- Spreads the light of a lamp bar along a mobile robot's side, so that people see it coming.
- Axes: x along the robot from the light's middle, y outward from the wall behind, z up from the ledge it stands on.
- Lamp bar: 620 mm long, 10 mm high and 4 mm thick, on the wall at z 19.
- Four headed studs on the wall at x ±95 and ±285, z 38. Shank 8 mm; head 12 mm, from y 25 to 27.
- The ledge is 100 mm deep. A door's lower edge is at z 57.
- A moulded tip of the same outer section is glued into each end, 4 mm deep. Its level walls slope for draft.
- A safety scanner's laser plane runs lengthwise at z 16. Nothing may stand in it beyond y 30.
- Cover screws lie behind the light, so it must pull off by hand and go back many times.
- It gets kicked and brushed by pallets. 600 a year.

Apart from two small stops, the section is the same all along, so it is an extruded profile sawn to 670 mm, 25 mm past the lamp bar at each end. Opal polycarbonate spreads the light and survives kicks. Walls are 1.5 mm.

It stands 56 mm high, which lets it slide out under the door with 1 mm to spare. Its face lies at y 92, 8 mm behind the ledge's edge. The laser gets a groove across the face: 12 mm high at its floor at y 24, and 15 mm at the mouth. Light enters above the groove, under an inner wall that hangs from the top.

Two lips on that wall clip over the stud heads. Each lip is 10 mm long with a 0.4 mm barb behind the head. Passing it strains the root by about 1.5 x 1.5 x 0.4 / 8.5² = 1.2%, which polycarbonate stands repeatedly. The lips run the full length, so the studs need no matching holes and their spacing can vary.

For the same reason, the lips don't hold it lengthwise. They are 12 mm apart, as wide as the heads, so they don't grip, and with them alone a pallet that brushes past can slide the light along the studs. Two 8 mm cubes of polycarbonate stop that. They are cemented to the inner wall midway between the lips, with a 13 mm gap between them for the head of the stud at x 95. They reach back to y 24.5, past the head, and leave 0.5 mm of play each way.

The model, in FreeCAD:

```python
"""Side diffuser."""

import FreeCAD as App
import Part
from FreeCAD import Vector
import math

LEDGE_Z = 174
SIDE_GLOW = 670
GLOW_BACK, GLOW_FRONT, GLOW_H, GLOW_R, GLOW_FALL, GLOW_T = 24, 92, 56, 6, 1.5, 1.5  # it pulls out under the door; the level walls close in toward the front, to match the moulded tips
GLOW_RIM_R, GLOW_GROOVE_R, SCAN_GROOVE = 4, 1.5, 12  # the scan plane runs through a groove
TRIM_HEAD = 12
TRIM_NECK = 25
LIP_L = 10
LIP_BARB = 0.4
STOP_X, STOP, STOP_GAP = 95, 8, 13  # two cubes either side of one stud's head
WAIST_SCREW_Z = 212
SCAN_Z = 190


def outline(points, radii=None):
    """A face in the YZ plane by its corners, each rounded by its radius. The first and last stay sharp."""
    points = [Vector(0, y, z) for y, z in points]
    radii = radii or [0] * len(points)
    edges = []
    end = points[-1]
    for i, (corner, r) in enumerate(zip(points, radii)):
        if not r:
            edges.append(Part.LineSegment(end, corner).toShape())
            end = corner
            continue
        back = (points[i - 1] - corner).normalize()
        ahead = (points[i + 1] - corner).normalize()
        half = back.getAngle(ahead) / 2
        reach = r / math.tan(half)
        middle = corner + (back + ahead).normalize() * (r / math.sin(half) - r)
        start = corner + back * reach
        edges.append(Part.LineSegment(end, start).toShape())
        end = corner + ahead * reach
        edges.append(Part.Arc(start, middle, end).toShape())
    return Part.Face(Part.Wire(edges))


def span(middle, long):
    return middle - long / 2, middle + long / 2


def beside(path, gap):
    """The open path moved to its left."""
    ways = [Vector(b[0] - a[0], b[1] - a[1], 0).normalize() for a, b in zip(path, path[1:])]
    lefts = [Vector(-w.y, w.x, 0) for w in ways]
    shifts = [(a + b) * (gap / (1 + a.dot(b))) for a, b in zip([lefts[0], *lefts], [*lefts, lefts[-1]])]
    return [(x + s.x, y + s.y) for (x, y), s in zip(path, shifts)]


GROOVE_LOW, GROOVE_HIGH = span(SCAN_Z - LEDGE_Z, SCAN_GROOVE)
GLOW_FACE = [(GLOW_FRONT, 0), (GLOW_FRONT, GROOVE_LOW - GLOW_FALL), (GLOW_BACK, GROOVE_LOW), (GLOW_BACK, GROOVE_HIGH),
             (GLOW_FRONT, GROOVE_HIGH + GLOW_FALL), (GLOW_FRONT, GLOW_H - GLOW_FALL), (GLOW_BACK, GLOW_H)]
GLOW_RADII = (GLOW_RIM_R, -GLOW_GROOVE_R, -GLOW_GROOVE_R, GLOW_R, GLOW_R)  # of its corners; the hollow ones are negative


def glow_wall(near, far):
    """Section of the wall between two depths behind a waist light's face."""
    near_radii, far_radii = [[0, *[abs(r - depth) for r in GLOW_RADII], 0] for depth in (near, far)]
    return outline(beside(GLOW_FACE, near) + beside(GLOW_FACE, far)[::-1], near_radii + far_radii[::-1])


def diffuser_section():
    """The face, and an inner wall with two barbed lips. The light bar shines in under them."""
    stud, head, back = WAIST_SCREW_Z - LEDGE_Z, TRIM_HEAD / 2, GLOW_BACK - GLOW_T
    root = back + LIP_L
    lip = [(root, head), (root, head + GLOW_T), (back, head + GLOW_T), (back, head + LIP_BARB), (TRIM_NECK - 1, head - LIP_BARB), (TRIM_NECK - LIP_BARB, head - LIP_BARB), (TRIM_NECK, head)]
    low, high = stud - head - GLOW_T, GLOW_H - 1
    faces = [glow_wall(0, GLOW_T),
             outline([(root, low), (root + GLOW_T, low), (root + GLOW_T, high), (root, high)])]
    for s in (1, -1):
        faces.append(outline([(y, stud + s * z) for y, z in lip[::s]]))
    return faces


long = SIDE_GLOW

solids = [face.translated(Vector(-long / 2, 0, 0)).extrude(Vector(long, 0, 0)) for face in diffuser_section()]
for s in (1, -1):
    corner = Vector(STOP_X + s * (STOP_GAP + STOP) / 2 - STOP / 2, GLOW_BACK - GLOW_T + LIP_L - STOP, WAIST_SCREW_Z - LEDGE_Z - STOP / 2)
    solids.append(Part.makeBox(STOP, STOP, STOP, corner))  # cemented to the inner wall, they hold the light lengthwise

result = solids[0].multiFuse(solids[1:]).removeSplitter()
Part.show(result)
```
